The closing disc of a vacuum valve. z = 0 is its face towards the seat; +z points to the actuator.

**Seat:** flat, 22.1 mm bore, 32 mm outside. The disc carries a 23.52 × 1.78 mm FKM O-ring against it and comes to rest metal to metal.
**Bellows:** 32 mm outside, 18 mm bore, 0.12 mm foil. It starts at z = 5 and must be joined leak-tight at its outer rim.
**Shaft:** its head, 9.9 mm across and 2.8 mm high, has its foot at z = 11; the neck above is 5.5 mm. It pushes with 118 N and pulls with 63 N. The disc must be free to settle flat, and the shaft is fitted from the side.
**Pin:** 1.5 mm across, z = 6 to 16, 5.9 mm off the axis; it keeps the head in place.

Vacuum to 1.3e-9 mbar, bakes at 150 °C, no trapped gas. 1,500 a year.

The O-ring must stay in place as the disc lifts, so its groove is a dovetail. The mouth is about 1.6 mm wide, less than the 1.78 mm cord. At 1.4 mm deep it gives 21% squeeze when metal meets metal. A notch 1.2 mm deep vents the undercuts and stops 0.2 mm above the groove's floor, which therefore seals all round.

For the bellows, an undercut leaves a lip 0.5 mm thick at the 32 mm rim. Thin metal melts together with foil without much heat entering the disc.

A 16 mm boss fits inside the bellows with 1 mm a side. Its T-slot, 10.3 mm wide and 3 mm high, takes the shaft's head from the side with 0.2 mm end play, enough to settle flat. The push lands on solid metal below the slot. A hole in the slot's floor holds the pin at the mouth.

I use 304 stainless, turned, with slot, notch and pin hole machined afterwards.

The part in build123d (millimetres):

```python
"""Poppet."""

from build123d import *

EDGE = 0.3
TUBE_BORE = 22.1
BELLOWS_D = 32
POPPET_D, POPPET_T, POPPET_BOSS_D, POPPET_H = BELLOWS_D, 5, 16, 16
SLOT_FLOOR, SLOT_W, SLOT_H, SLOT_NECK = 11, 10.3, 3, 6
PIN_D = 1.5
PIN_DEPTH = 5.5
PIN_X = (SLOT_W + PIN_D) / 2
NOTCH_W, NOTCH = 1.5, 1.2
WELD_LIP, RELIEF_W, RELIEF_D = 0.5, 1.1, 30.4
SEAT_GROOVE = (23.8, 26.8, 1.4)
DOVETAIL, DOVETAIL_ROOT, DOVETAIL_LIP = 0.45, 0.5, 0.1
UP = (Align.CENTER, Align.CENTER, Align.MIN)


def half_section(*corners):
    """Half the section of a round piece, from (diameter, height) corners."""
    return Polygon(*[(d / 2, z) for d, z in corners], align=None)


def circles(piece, *wanted):
    """The circular edges at these (diameter, height) places."""
    return [e for e in piece.edges().filter_by(GeomType.CIRCLE) for d, z in wanted
            if abs(2 * e.radius - d) < 0.01 and (e.arc_center - Vector(0, 0, z)).length < 0.01]


def ring(bore, d, length, z=0, mode=Mode.ADD):
    """A ring or a ring groove that rises from z."""
    with BuildSketch(Plane.XY.offset(z)) as annulus:
        Circle(d / 2)
        Circle(bore / 2, mode=Mode.SUBTRACT)
    extrude(annulus.sketch, amount=length, mode=mode)


inside, outside, depth = SEAT_GROOVE
narrow, wide, flank = inside - 2 * DOVETAIL, outside + 2 * DOVETAIL, depth - DOVETAIL_ROOT
with BuildPart() as p:
    Cylinder(POPPET_D / 2, POPPET_T, align=UP)
    Cylinder(POPPET_BOSS_D / 2, POPPET_H, align=UP)
    chamfer(circles(p, (POPPET_D, 0), (POPPET_BOSS_D, POPPET_H)), EDGE)
    ring(RELIEF_D, POPPET_D, -RELIEF_W, POPPET_T - WELD_LIP, Mode.SUBTRACT)
    with BuildSketch(Plane.XZ):  # the dovetail's mouth is narrower than the O-ring's cord
        half_section((inside, 0), (outside, 0), (wide, flank), (wide, depth), (narrow, depth), (narrow, flank))
    revolve(axis=Axis.Z, mode=Mode.SUBTRACT)
    fillet(circles(p, (inside, 0), (outside, 0)), DOVETAIL_LIP)
    with BuildSketch(), Locations((POPPET_D / 2, 0)):  # vents both undercuts; the floor that seals stays whole
        SlotCenterToCenter(POPPET_D - TUBE_BORE, NOTCH_W)
    extrude(amount=NOTCH, mode=Mode.SUBTRACT)
    for width, height in (SLOT_W, SLOT_H), (SLOT_NECK, POPPET_H):  # T-slot for the shaft's head
        with BuildSketch(Plane.XY.offset(SLOT_FLOOR)), Locations((POPPET_BOSS_D / 2, 0)):
            SlotCenterToCenter(POPPET_BOSS_D, width)
        extrude(amount=height, mode=Mode.SUBTRACT)
    with Locations((PIN_X, 0, SLOT_FLOOR)):  # a pin shuts the slot, so the poppet stays centred
        Hole(PIN_D / 2, PIN_DEPTH)

result = p.part
```
